This bracket anchors a steering ram to the tail frame of an underwater vehicle; two are needed a year. The ram ends in a stainless M8 rod end with a ball 20 mm wide, bored 8 mm, in an eye 28 mm across. The ball's centre stands 24 mm off the frame's face, and the ram swings up to 4 degrees any way about it. The frame is a 15 mm aluminium plate with two 6.6 mm holes, 29 mm apart on a line parallel to the ball's pin and centred on it; M6 x 25 screws come through from the far side. The ram pushes and pulls with 300 N, 600 N at peak, 5 degrees off square to the frame. It lives in seawater, and the pin must come out for service.

Load is no problem here; room for threads is. The block is only 24 mm deep from pin to frame, and the screws need about 10 mm of thread.

I mill it from 316 bar, the same metal as pin and ball, so the wet crevices between them hold no galvanic couple. With the aluminium frame there is one, and the frame would be eaten: block and screws are set in barrier paste, and the frame carries a zinc anode. The block is 38 mm wide and 20 mm high, with a 20.1 mm slot for the ball. That leaves two ears of 8.95 mm and a base of 8 mm. The slot's floor is 16 mm from the pin, 2 mm clear of the eye.

The base alone is too thin for the screws. Their holes, 29 mm apart, fall in line with the ears, so 12 mm of M6 thread runs on up into them and the drill still stops short of the pin. One ear is bored 8.1 mm and the other tapped M8, so the pin is a plain screw with no nut to reach. Stainless tends to seize in stainless, so its thread gets the paste too. The tips are rounded to 10 mm about the pin.

The model, in CadQuery:

```python
"""Ram clevis. The origin is the ball's centre; x runs toward the frame, whose face is at x = 24, and y along the pin."""

import math
import cadquery as cq

PITCH = {6: 1, 8: 1.25}
DRILL_POINT = 118

EAR_R = 10
CLEVIS_H, CLEVIS_W, CLEVIS_GAP, CLEVIS_BASE, CLEVIS_PITCH = 24, 38, 20.1, 8, 14.5


def tapped(size, thread):
    """A drilled and tapped hole from the origin along +z; size and thread are the size and length of its thread."""
    pitch = PITCH[size]
    r = round(size - pitch + 0.03, 1) / 2
    depth = thread + 3 * pitch
    point = r / math.tan(math.radians(DRILL_POINT / 2))
    return (
        cq.Workplane("XZ")
        .polyline([(0, 0), (size / 2, 0), (size / 2, thread), (r, thread), (r, depth), (0, depth + point)])
        .close()
        .revolve(360, (0, 0, 0), (0, 1, 0))
    )


clevis = (
    cq.Workplane("XZ")
    .moveTo(0, EAR_R)
    .threePointArc((-EAR_R, 0), (0, -EAR_R))
    .lineTo(CLEVIS_H, -EAR_R)
    .lineTo(CLEVIS_H, EAR_R)
    .close()
    .extrude(CLEVIS_W / 2, both=True)
    .cut(cq.Workplane("XY").box(2 * (CLEVIS_H - CLEVIS_BASE), CLEVIS_GAP, 4 * EAR_R))
)

# The pin: a plain hole in one ear, a thread in the other
clevis = clevis.cut(cq.Workplane("XZ", origin=(0, CLEVIS_W / 2, 0)).circle(8.1 / 2).extrude(10))
clevis = clevis.cut(tapped(8, 12).rotate((0, 0, 0), (1, 0, 0), -90).translate((0, -CLEVIS_W / 2, 0)))

# The screws from the frame
screw_hole = tapped(6, 12).rotate((0, 0, 0), (0, 1, 0), -90)
for y in (-CLEVIS_PITCH, CLEVIS_PITCH):
    clevis = clevis.cut(screw_hole.translate((CLEVIS_H, y, 0)))

result = clevis
```
